A carved column carries the still upper tray of a lazy susan, in the English manner of 1850. Heights are from its seat on a steel washer.

- The washer is 44 mm across and 4 mm thick. Below it a fixed steel spindle has an M8 hole, threaded 34 mm deep.
- The turning tray's floor is at −11.4 mm. A curb on it, 42 mm across, rises to −4.9 mm. Neither may be touched, and the curb should be hidden.
- At 232.4 mm comes a wooden boss, 19 mm thick, with a 20 mm hole. Three screw heads in its underside reach 26.5 mm from the axis and should not show.
- Bottles stand close by, so keep it under 80 mm across.
- Load: 20 N down, 36 N sideways 272 mm up, and a 10 Nm twist. It must not unscrew.
- Sixty a year, wiped with a damp cloth.

Straight-grained mahogany, upright, is strong in bending here. The 36 N push gives about 2.8 MPa at the 32 mm neck and 1.9 MPa at the shaft, about 29 mm at its thinnest.

The base is recessed 46 mm across and 10.6 mm deep. It hides washer and curb, and its edge runs 0.8 mm above the tray. A thread cut in wood would wear, so the base is bored for an M8 hanger bolt: a 6 mm pilot, 50 mm deep, with a 7.2 mm mouth for the shank. The bolt is glued in, and thread locker holds it in the spindle.

On top, a tenon of 19.9 by 18 mm is glued into the boss, and a shoulder 64.6 mm across covers the screws.

The blank is turned, then carved in six indexed positions. So there are six ovals on the collar, three cartouches on the bulb and eighteen beads. The ground is 1.2 mm deep and the veins fit a 1.5 mm ball cutter.

The part in build123d (millimetres):

```python
"""Column, upright. Z = 0 is the plinth's lower edge; the seat on the washer is RECESS_DEPTH (10.6 mm) above it."""

import math
from build123d import *

SMOOTH = "smooth"
GLUE = 0.1  # play in glued seats
END_PLAY = 0.4
SLEEVE_PROUD = 0.5
PLATE_T = 4
TRAY_GAP, PLINTH_GAP = 1.5, 0.8  # under and over the tray, so that no wood rubs
BOLT_IN = 48
SHANK_D = 7.1
SHANK_L = 8
BOLT_PILOT, BOLT_DEPTH, SHANK_HOLE = 6, BOLT_IN + 2, SHANK_D + GLUE
GRIP_T = 1
FOOT_H = 18
PEDESTAL_H = 56.5
LOWER_H = 16
LOWER_FLOOR = 9.5
HUB_H = 6.5
CURB_D = 42  # as high as the rim, inside the plinth: it keeps spills out of the bearing
COLUMN_H = 243
TENON_D, TENON_L = 20, 18
RECESS_D = CURB_D + 4  # for the curb and the collar washer
BEADS, BEAD_D, BEAD_RING, BEAD_Z, BAND_R = 18, 5.6, 17.6, 201, 18.3
PLINTH_R, PLINTH_H, COLLAR_TOP = 32, 6.5, 15.5
PLINTH = [(PLINTH_R, 0), (PLINTH_R, PLINTH_H)]
COLLAR = [(30.2, PLINTH_H), (30.2, 7.6), (28, COLLAR_TOP, 4.6)]  # the quirk under it is a tool wide
NECK = [(27, COLLAR_TOP), (27, 17), (16, 33, -17.2), (25, 50.5, SMOOTH), (26, 50.5)]
BULB = [(26, 52), (34.2, 69, 21.7), (29, 87, SMOOTH), (25.3, 114.5, SMOOTH), (25.3, 115.5)]
SHAFT = [(24, 116.5), (15.6, 130, -17), (15.2, 190, SMOOTH), (BAND_R, 196, SMOOTH), (BAND_R, 205.5)]
CUP = [(19.2, 205.5), (22, 214, 15), (23, 226), (27.5, 230.5, -5)]
RINGS = [(27.5, 233), (31, 238.5, 6), (32.3, 238.5), (32.3, COLUMN_H)]
COLUMN = PLINTH + COLLAR + NECK + BULB + SHAFT + CUP + RINGS
UNROLLED, PATTERN_AT = 2, 36  # degrees to the millimetre; distance of the flat pattern from the axis
CARTOUCHES, OVALS = 3, 6
CARVE_DEPTH, VEIN_D, VEIN_DEPTH = 1.2, 1.5, 0.65  # the leaves lie level with the bulb, and all veins have one width
NOOK = -1.1  # the corners of the ground are round
CORE = [(30.5, PLINTH_H), (28, 17, 14), *((r - CARVE_DEPTH, *rest) for r, *rest in BULB)]  # what the figures are sunk to
GROUND = [(0, 102.5), (5.6, 107, 5.8), (6.7, 107.9, NOOK), (9.5, 107.9), (19, 111.6, -14), (24.8, 111.6),  # lappet
          (25.4, 109.6, NOOK), (20.8, 101.2, 15), (19.2, 100.5, NOOK), (16, 97, 3), (17, 92.2, 12), (15.6, 90.8, NOOK), (9, 92, 14), (8.9, 90.6), (7.7, 89.6, NOOK),  # leaves
          (1.2, 84.5, 5.8), (6, 80, 4.7), (10.4, 80.7), (10.8, 78.6, NOOK), (8.5, 78),  # scroll
          (11.2, 73.2, -10), (10.2, 71.7, NOOK), (8.6, 68, 2.2), (9.4, 64.5, -7), (4.5, 61.5, -3.3), (2.2, 63.5), (0, 64.5, 3)]  # cartouche
VEINS = [[(10, 55.5), (14, 61), (15.5, 68), (15.2, 76), (12.5, 82.5), (8.8, 84.8), (5.5, 84)],
         [(12, 54), (16.5, 60), (18, 68), (17.8, 77), (14.5, 84), (10, 87.3), (6.2, 87.6), (3.5, 85.8), (3.6, 82.3)],
         [(15.5, 54.5), (19, 60.5), (20.5, 68), (20.2, 77), (17.5, 84.5), (14, 88), (10.5, 90)],
         [(19.5, 55), (22.2, 61.5), (23.5, 69), (23.5, 78), (22, 85), (18.8, 89.5)],
         [(22.5, 55), (25, 62), (26, 70), (26, 80), (24.8, 88), (22.2, 94), (19.5, 98.5)],
         [(24.5, 53.5), (27.2, 61), (28.5, 70), (28.5, 80), (28, 89), (26.8, 96), (25, 102)],
         [(12.2, 63), (13.2, 69), (13, 74), (11.5, 77.5)]]
MIDRIB = [(0, 86), (0, 92), (0, 99), (0, 107)]
LEAF_CHIP = [(0, 56.5), (0.8, 56.5), (1.7, 58.1, -NOOK), (1, 60), (0, 60.6, -NOOK)]
EYE_Z, EYE_R, EYE_DEPTH = 108.5, 2.5, 1.2
CRESCENT = [(4.3, 6.6), (4.3, 16.4, 5.2), (8.6, 16.4), (8.6, 6.6, -7), (4.3, 6.6)]
DART_CHIP = [(0, 6.6), (2.1, 6.6), (1, 11.2), (0, 12, -NOOK)]
DART_LINE = [(11.6, 8.5), (12.1, 10), (12.1, 11.5), (11.8, 13), (11, 14.3)]
DART_SWAG = [(12.6, 14.6), (13.8, 13.9), (15, 13.5), (16.2, 13.9), (17.4, 14.6)]
PEDESTAL_Z = GRIP_T + FOOT_H
HUB_Z = PEDESTAL_Z + PEDESTAL_H + TRAY_GAP
LOWER_Z = HUB_Z + HUB_H
WASHER_Z = LOWER_Z + LOWER_H + SLEEVE_PROUD + END_PLAY
COLUMN_Z = LOWER_Z + LOWER_FLOOR + PLINTH_GAP
RECESS_DEPTH = WASHER_Z + PLATE_T - COLUMN_Z
TENON = [((TENON_D - GLUE) / 2, COLUMN_H), ((TENON_D - GLUE) / 2, COLUMN_H + TENON_L - 1), ((TENON_D - GLUE) / 2 - 1, COLUMN_H + TENON_L)]
STATIONS = [k / 6 for k in range(7)]  # even steps along an arc
UP, OVER = (Align.CENTER, Align.CENTER, Align.MIN), Rot(180, 0, 0)


def profile(rows):
    """The lines and arcs through the rows, in order."""
    edges = []
    with BuildLine(mode=Mode.PRIVATE):
        for a, (r, z, *bend) in zip(rows, rows[1:]):
            if not bend:
                edges.append(Line(a[:2], (r, z)))
            elif bend == [SMOOTH]:
                edges.append(TangentArc(a[:2], (r, z), tangent=edges[-1] % 1))
            else:
                edges.append(RadiusArc(a[:2], (r, z), -bend[0]))
    return edges


def turned(rows):
    with BuildPart() as body:
        with BuildSketch(Plane.XZ):
            with BuildLine():
                add(profile([(0, rows[0][1]), *rows, (0, rows[-1][1]), (0, rows[0][1])]))
            make_face()
        revolve(axis=Axis.Z)
    return body.part


def polar(r, angle):
    return Vector(r, 0).rotate(Axis.Z, angle)


def pattern(rows):
    """A carved figure, laid flat as seen from the column's axis; an open one is closed by its mirror image."""
    with BuildSketch(mode=Mode.PRIVATE) as figure:
        with BuildLine():
            for edge in profile(rows):
                Spline(*[(PATTERN_AT * math.tan(math.radians(p.X * UNROLLED)), p.Y) for p in edge.positions(STATIONS)])
            if rows[0] != rows[-1]:
                mirror(about=Plane.YZ)
        make_face()
    return figure.face()


def sunk(rows):
    """What the carver takes out of a figure; its walls point at the axis."""
    with BuildPart() as waste:
        for share in (1 / 3, 1):
            with BuildSketch(Plane.YZ.offset(PATTERN_AT * share)):
                add(pattern(rows))
                scale(by=(share, 1, 1), about=(0, 0, 0))
        loft(ruled=True)
        add(turned(CORE), mode=Mode.SUBTRACT)
    return waste.part


def on_column(blank, around, z, lift):
    angle = around * UNROLLED
    point, normal = blank.find_intersection_points(Axis(polar(2 * PATTERN_AT, angle) + (0, 0, z), polar(-1, angle)))[0]
    return point + normal * lift


def vein_line(blank, points):
    """The middle of a gouge cut, which runs out of the wood at both ends."""
    depths = [-0.1, *[VEIN_DEPTH] * (len(points) - 2), -0.1]
    return Edge.make_spline([on_column(blank, *p, VEIN_D / 2 - depth) for p, depth in zip(points, depths)])


def vein(blank, points):
    line = vein_line(blank, points)
    with BuildPart() as waste:
        with BuildSketch(Plane(line @ 0, z_dir=line % 0)):
            Circle(VEIN_D / 2)
        sweep(path=line)
    return waste.part


blank = turned(COLUMN + TENON)
bulb_half = [vein(blank, points) for points in VEINS]
collar_half = [sunk(CRESCENT), vein(blank, DART_LINE)]
cartouche = [sunk(GROUND), *bulb_half, *(cut.mirror(Plane.XZ) for cut in bulb_half)]
leaf = [cut.rotate(Axis.Z, 180 / CARTOUCHES) for cut in (sunk(LEAF_CHIP), vein(blank, MIDRIB))]
oval = [*collar_half, *(cut.mirror(Plane.XZ) for cut in collar_half)]
dart = [sunk(DART_CHIP).rotate(Axis.Z, 180 / OVALS), vein(blank, DART_SWAG)]
with BuildPart() as column:
    add(blank)
    Cylinder(RECESS_D / 2, RECESS_DEPTH, align=UP, mode=Mode.SUBTRACT)
    with Locations(Pos(0, 0, RECESS_DEPTH) * OVER):
        CounterBoreHole(BOLT_PILOT / 2, SHANK_HOLE / 2, SHANK_L, BOLT_DEPTH)
    with Locations((0, 0, BEAD_Z)), PolarLocations(BEAD_RING, BEADS):
        Sphere(BEAD_D / 2, rotation=(0, 0, 180))
    with PolarLocations(0, CARTOUCHES), Locations(on_column(blank, 0, EYE_Z, EYE_R - EYE_DEPTH)):
        Sphere(EYE_R, mode=Mode.SUBTRACT)
    with PolarLocations(0, OVALS):
        add(oval + dart, mode=Mode.SUBTRACT)
    with PolarLocations(0, CARTOUCHES):
        add(cartouche + leaf, mode=Mode.SUBTRACT)

result = column.part
```
